This cap closes the propeller end of an oil-filled thruster and carries its shaft; a vehicle has six. Oil is on one side and the sea on the other, at nearly equal pressure.

Zero is the face that meets the motor housing; plus is toward the propeller. The housing is 62 mm in diameter, with a 50.4 mm bore and four M3 threads on a 28.1 mm radius. Inside, the rotor's 30 mm collar ends at -12 mm.

Two 6900 bearings (22 mm outside, 6 mm wide) lie from -6.4 to 5.6 mm and take 110 N of thrust either way. The shaft's circlip, 16.2 mm across its lugs, follows them. A face seal's seat, 26 mm in diameter, lies from 12 to 17.5 mm, and its turning head, 20 mm in diameter, reaches to 28.5 mm. The head works in the sea, must hold no air, and should be shielded from line and weed.

The part also carries the stays of the propeller's duct, which are centred on it and screwed to its outer face. The propeller's hub begins at 29 mm.

Bearings, seal and duct all need the same axis, so one turned piece of 6061-T6 carries them, anodised against the sea. The spigot and the bearing seat come from one chucking, the boss and the seal's bore from the other.

The spigot is 50.34 mm in diameter and 10 mm long. A 46 x 2 O-ring sits in a 47.3 mm groove; it is stretched 2.8 % and squeezed by about a fifth.

The bearings go in from the motor side against a shoulder, where the bore narrows to 18 mm. That takes astern thrust and clears the shaft's circlip. Ahead thrust goes into a bore circlip in a 23 mm groove: 110 N on 35 mm² is 3 MPa.

Beyond the 6 mm flange a 32 mm boss runs to 25.5 mm. Its 26 mm bore takes the seal's seat and then shrouds most of the head, with 3 mm of open water round it. The same boss centres the stays. The flange has four clearance holes for the housing's screws, and four M3 threads between them for the duct.

CAD program (build123d, mm):

```python
"""Tail cap. Holds the two thrust bearings and the face seal's seat, shrouds the seal's head, and carries the nozzle.
The face that meets the motor housing, zero in the text above, lies at z = 127 here; +z is toward the propeller."""

import math
from build123d import *

def on_ring(angle, r):
    return (r * math.cos(math.radians(angle)), r * math.sin(math.radians(angle)))


CLEAR = {3: 3.4, 4: 4.5, 5: 5.5, 6: 6.6}  # clearance holes
POD_D, POD_L = 62, 127
OIL_WAY = 18
BEARING_D = 22
THRUST_W = 6
TAIL_BORE, TAIL_SPIGOT, TAIL_FLANGE, TAIL_BOSS, TAIL_END = 50.4, 10, 6, 32, 152.5
TAIL_GROOVE_Z = 120
TAIL_GROOVE_W = 2.7
TAIL_GROOVE_D = 47.3
TAIL_SCREW_R = 28.1
TAIL_SCREWS, NOZZLE_SCREWS = [[on_ring(a, TAIL_SCREW_R) for a in range(first, 360, 90)] for first in (0, 45)]
THRUST_BEARING_Z, SEAL_Z = 120.6, 139
THRUST_BEARING_END = THRUST_BEARING_Z + 2 * THRUST_W
BORE_CLIP_SLOT = 1.1
SEAT_D = 26
BORE_CLIP_GROOVE = 23
DOWN = (Align.CENTER, Align.CENTER, Align.MAX)


def half_section(*points):
    """The half section of a round piece, through (diameter, z) points."""
    return Plane.XZ * Face(Wire.make_polygon([(d / 2, z, 0) for d, z in points]))


front, spigot, flange = POD_L - TAIL_SPIGOT, TAIL_BORE - 0.06, POD_L + TAIL_FLANGE
clip = THRUST_BEARING_Z - BORE_CLIP_SLOT
with BuildPart() as cap:
    revolve(half_section(
        (spigot - 1, front), (spigot, front + 1), (spigot, TAIL_GROOVE_Z), (TAIL_GROOVE_D, TAIL_GROOVE_Z), (TAIL_GROOVE_D, TAIL_GROOVE_Z + TAIL_GROOVE_W),
        (spigot, TAIL_GROOVE_Z + TAIL_GROOVE_W), (spigot, POD_L), (POD_D - 0.6, POD_L), (POD_D, POD_L + 0.3), (POD_D, flange - 0.3), (POD_D - 0.6, flange),
        (TAIL_BOSS, flange), (TAIL_BOSS, TAIL_END - 0.5), (TAIL_BOSS - 1, TAIL_END),
        (SEAT_D + 1, TAIL_END), (SEAT_D, TAIL_END - 1.5), (SEAT_D, SEAL_Z), (OIL_WAY, SEAL_Z), (OIL_WAY, THRUST_BEARING_END),
        (BEARING_D, THRUST_BEARING_END), (BEARING_D, THRUST_BEARING_Z), (BORE_CLIP_GROOVE, THRUST_BEARING_Z), (BORE_CLIP_GROOVE, clip),
        (BEARING_D, clip), (BEARING_D, front + 0.5), (BEARING_D + 1, front)), Axis.Z)
    for places, d in ((TAIL_SCREWS, CLEAR[3]), (NOZZLE_SCREWS, 3)):  # the nozzle's are M3
        with Locations(*[(x, y, flange) for x, y in places]):
            Cylinder(d / 2, TAIL_FLANGE, align=DOWN, mode=Mode.SUBTRACT)

result = cap.part
```
